Design the column that carries the dicing saw's spindle slide, 120 a year. Datum: x right from the rail seats' plane, y back from the column's front end, z up from the bed.

- Bed pad: x -88 to 92, y 0 to 456.
- Two size 20 rails, 430 long from y 0, at z 223 and 387; the lower one is the master.
- Ball screw: x -5, z 305. Its free bearing seats at x -30, y 46 to 66, its motor bracket at x -37, y 368 to 442. The 56 mm square motor sticks out at the rear.
- Linear scale: 358 × 28, from z 435, middle at y 276.
- Two end stops, each on two M5 screws: z 353, y 58 and 70, and y 362 and 374.
- Two limit sensors, each on one M3 screw: z 265, y 100 and 346.
- The carriage's lower edge runs at z 195.
- Room: chamber wall at y -4, frame at x -93, ceiling at z 535.

The blade, at x 182, takes 20 N upward. Cuts must lie within 10 microns, so the column's bending should add less than one. The place is dry.

Stiffness for its weight decides this part, so it is a ribbed wall cast in grey iron, which also damps vibration. It is rough milled, stress relieved, finish milled, and scraped on foot and rail seats.

The wall is 20 mm thick with four upright 14 mm ribs behind it. It bends about its section's middle, at x -27, so the blade's lever is 209 mm. The cut's moment tilts it and lifts the blade by 20 × 209 × 305 / (120,000 × 5.85 million) × 209 = 0.4 microns. The bare wall, with 0.304 million mm⁴ and a lever of 197 mm, would give 6.5.

The spindle hangs to the right, so the foot reaches 92 mm that way, under four gussets that end 17 mm below the carriage. Six M10 screws and two 8 mm dowels hold it.

The pockets open to the left and the screw's channel to the right, so the pattern draws both ways. Draft is 1 degree outside and 1.5 in the pockets. A 3.5 mm ledge aligns the lower rail. The channel is open at the rear for the motor.

The model, in CadQuery:

```python
"""Y base, drawn in the whole saw's coordinates; the last line moves it to the brief's datum."""

import cadquery as cq

BOTH = (-1, 1)
PITCH = {3: 0.5, 4: 0.7, 5: 0.8, 6: 1, 8: 1.25, 10: 1.5, 12: 1.75, 16: 2}
CLEAR = {3: 3.4, 4: 4.5, 5: 5.5, 6: 6.6, 8: 9, 10: 11, 12: 13.5}
COUNTERBORE = {3: 6.5, 4: 8, 5: 10, 6: 11, 8: 15, 10: 18, 12: 20}
DEPTH = 960
Y_TRAVEL = 210
Y_THREAD = 290
Y_RAIL = 430
Y_GAUGE = 82  # screw to rail
RAIL_W = 20
RAIL_PITCH = 60
SCREW_W = -5
CHANNEL_V = 36
CHANNEL_W = -37
NUT_U = -20
HOUSING_L = 40
HOUSING_V = 32
BUFFER_H = 10
STOP_V = 48
DOG_L = 30
SENSOR_W = 12
SENSOR_GAP = 2
SENSOR_HOLE = 12
OVERRUN = 2  # from limit to buffer
BED_X = 330
BED_Y1 = 880
BED_Z = 725
BED_WALL = 20
BED_RIB = 14
PAD = 5
COLUMN_X, COLUMN_Y0, COLUMN_Y1, COLUMN_TOP, COLUMN_TOE, COLUMN_FOOT = -242, 424, BED_Y1, 1195, -150, 25
COLUMN_DOWELS, EYE_BOLT = ((-172, 520), (-172, 780)), (-290, 650)
DRAFT = 1
POCKET_DRAFT = 1.5
CAST_FILLET = 6
CAST_STOCK = 4
SPOT_FACE = 3
RAIL_LEDGE = 3.5
LEDGE_W = 8
SADDLE_Y = 740
SADDLE_Z = 1030
READER_Y, SCALE_Z = 805, 1160


def corners(a, b, middle=(0, 0)):
    return [(middle[0] + i * a / 2, middle[1] + j * b / 2) for i in BOTH for j in BOTH]


def span(size, middle=0):
    return middle - size / 2, middle + size / 2


def rail_holes(length):
    count = (length - 14) // RAIL_PITCH + 1
    return [(k - (count - 1) / 2) * RAIL_PITCH for k in range(count)]


Y_AXIS = SADDLE_Y + HOUSING_L
FREE_END = Y_AXIS - Y_THREAD
COLUMN_BOLTS = [[(x, y) for y in (470, 650, 825)] for x in (-300, -172)]
RAIL_BOLTS = [(COLUMN_Y0 + Y_RAIL / 2 + u, SADDLE_Z + s * Y_GAUGE) for s in BOTH for u in rail_holes(Y_RAIL)]
BRACKET_BOLTS = corners(26, 48, (Y_AXIS + 52, SADDLE_Z))
FREE_END_BOLTS = [(FREE_END - 10, SADDLE_Z + s * 23) for s in BOTH]
END_STOP_BOLTS = [(Y_AXIS + u + way * hole, SADDLE_Z + STOP_V)
                  for u, way in ((NUT_U + BUFFER_H, 1), (NUT_U - DOG_L - Y_TRAVEL - BUFFER_H, -1)) for hole in (16, 28)]
LIMIT_BOLTS = [(Y_AXIS + u + SENSOR_HOLE, SADDLE_Z - HOUSING_V - SENSOR_GAP - SENSOR_W / 2)
               for u in (NUT_U - OVERRUN, NUT_U - HOUSING_L - (Y_TRAVEL - OVERRUN))]
SCALE_BOLTS = [(READER_Y - Y_TRAVEL / 2 + s * 167.5, SCALE_Z + 14) for s in BOTH]


def block(xs, ys, zs):
    return cq.Workplane(origin=(xs[0], ys[0], zs[0])).box(xs[1] - xs[0], ys[1] - ys[0], zs[1] - zs[0], centered=False)


def prism(ends, ys, zs, r=0, taper=0):
    """An oblong extruded along x between two stations, its corners rounded by r."""
    outline = cq.Sketch().rect(ys[1] - ys[0], zs[1] - zs[0])
    if r:
        outline = outline.vertices().fillet(r)
    plane = cq.Workplane("YZ", origin=(ends[0], sum(ys) / 2, sum(zs) / 2))
    return plane.placeSketch(outline).extrude(ends[1] - ends[0], taper=taper)


def bores(ends, d, spots):
    return cq.Workplane(origin=(0, 0, ends[0])).pushPoints(spots).circle(d / 2).extrude(ends[1] - ends[0])


def tapped(d, length, grip, x, spots):
    """Tapped holes that run from a face at x toward the left; grip is what the heads clamp."""
    depth = length - grip + 3 * PITCH[d]
    return cq.Workplane("YZ", origin=(x, 0, 0)).pushPoints(spots).circle(d / 2).extrude(-depth)


BED_TOP, COLUMN_FACE = BED_Z - PAD, COLUMN_X - PAD  # the raw foot's underside, and the casting's parting
Y_DATUM = SADDLE_Z - Y_GAUGE - RAIL_W / 2
SCREW_FLOOR = SCREW_W - 25
COLUMN_PADS = [(Y_DATUM - LEDGE_W, SADDLE_Z + Y_GAUGE + RAIL_W / 2 + 2), (SCALE_Z, SCALE_Z + 24)]
COLUMN_RIBS = (COLUMN_Y0 + BED_RIB / 2, 575, 730, COLUMN_Y1 - BED_RIB / 2)
CHANNEL = span(2 * CHANNEL_V, SADDLE_Z)
BOLT_SEAT_X = -286


def column_casting():
    """A ribbed wall, open at the left, with a gusseted toe."""
    foot, ribs = BED_Z + COLUMN_FOOT + SPOT_FACE, COLUMN_RIBS
    band = span(2 * (CHANNEL_V + BED_RIB), SADDLE_Z)
    ys = (COLUMN_Y0, COLUMN_Y1)

    wall = cq.Sketch().rect(COLUMN_TOP - BED_TOP, COLUMN_Y1 - COLUMN_Y0).vertices(">X").fillet(6)
    column = (
        cq.Workplane("ZY", origin=(COLUMN_FACE, sum(ys) / 2, (BED_TOP + COLUMN_TOP) / 2))
        .placeSketch(wall)
        .extrude(BED_X + COLUMN_FACE, taper=DRAFT)
    )
    column = column.union(prism((COLUMN_FACE, COLUMN_TOE), ys, (BED_TOP, foot), taper=DRAFT))
    for y in (ribs[0] + BED_RIB, *ribs[1:3], ribs[3] - BED_RIB):
        gusset = (
            cq.Workplane("YZ", origin=(COLUMN_FACE, y, foot - 6))
            .moveTo(0, 156 / 2).rect(BED_RIB + 2, 156)
            .workplane(offset=COLUMN_TOE - 10 - COLUMN_FACE)
            .moveTo(0, 16 / 2).rect(BED_RIB - 2, 16)
            .loft()
        )
        column = column.union(gusset)
    for pad, ledge in zip(COLUMN_PADS, (RAIL_LEDGE, 0)):
        column = column.union(prism((COLUMN_FACE, COLUMN_X + CAST_STOCK + ledge), ys, pad, taper=DRAFT))

    # the inner corners on the wall's face, and those round the gussets' feet
    on_wall = cq.selectors.BoxSelector(
        (COLUMN_FACE - 0.1, COLUMN_Y0 + 1, BED_TOP + 1), (COLUMN_FACE + 0.1, COLUMN_Y1 - 1, COLUMN_TOP - 5))
    on_toe = cq.selectors.BoxSelector(
        (COLUMN_FACE, COLUMN_Y0 + 3, foot - 2), (COLUMN_TOE - 5, COLUMN_Y1 - 3, foot + 0.5))
    column = column.edges(on_wall + on_toe).fillet(CAST_FILLET - 2)

    for y0, y1 in zip(ribs, ribs[1:]):
        for zs, face in (((foot, band[0]), COLUMN_FACE), (CHANNEL, COLUMN_X + CHANNEL_W), ((band[1], COLUMN_TOP - BED_RIB), COLUMN_FACE)):
            pocket = prism((-BED_X, face - BED_WALL), (y0 + BED_RIB / 2, y1 - BED_RIB / 2), zs, 12, POCKET_DRAFT)
            column = column.cut(pocket.faces(">X").edges().fillet(CAST_FILLET))
    return column


foot = BED_Z + COLUMN_FOOT
column = column_casting().cut(block(span(2 * BED_X), (COLUMN_Y0, COLUMN_Y1), (BED_TOP, BED_Z)))
for zs, w in (((Y_DATUM - 2 * LEDGE_W, Y_DATUM), RAIL_LEDGE), ((Y_DATUM, COLUMN_TOP), 0), (CHANNEL, SCREW_FLOOR)):
    column = column.cut(block((COLUMN_X + w, 0), (0, DEPTH), zs))
column = column.cut(prism((COLUMN_X + CHANNEL_W, COLUMN_X), (FREE_END, COLUMN_Y1 + 20), CHANNEL, 12))
for _, y in COLUMN_BOLTS[0]:
    column = column.cut(prism((-BED_X, BOLT_SEAT_X), span(44, y), (foot, foot + 24), 10))

column = (
    column
    .cut(bores((BED_Z, foot + SPOT_FACE), 8, COLUMN_DOWELS))
    .cut(bores((foot, foot + SPOT_FACE), COUNTERBORE[10], COLUMN_DOWELS))
    .cut(bores((COLUMN_TOP - BED_WALL, COLUMN_TOP), 12, [EYE_BOLT]))
    .cut(bores((COLUMN_TOP - SPOT_FACE, COLUMN_TOP), 32, [EYE_BOLT]))
    .cut(tapped(5, 20, 9, COLUMN_X, RAIL_BOLTS))
    .cut(tapped(5, 20, 9, COLUMN_X + CHANNEL_W, BRACKET_BOLTS))
    .cut(tapped(6, 45, 35, COLUMN_X + SCREW_FLOOR, FREE_END_BOLTS))
    .cut(tapped(5, 25, 15, COLUMN_X, END_STOP_BOLTS))
    .cut(tapped(3, 22, SENSOR_W, COLUMN_X, LIMIT_BOLTS))
    .cut(tapped(4, 25, 18, COLUMN_X, SCALE_BOLTS))
    .cut(bores((BED_Z, foot), CLEAR[10], COLUMN_BOLTS[0] + COLUMN_BOLTS[1]))
    .cut(bores((foot, foot + SPOT_FACE), COUNTERBORE[10], COLUMN_BOLTS[1]))
)

result = column.translate((-COLUMN_X, -COLUMN_Y0, -BED_Z))
```
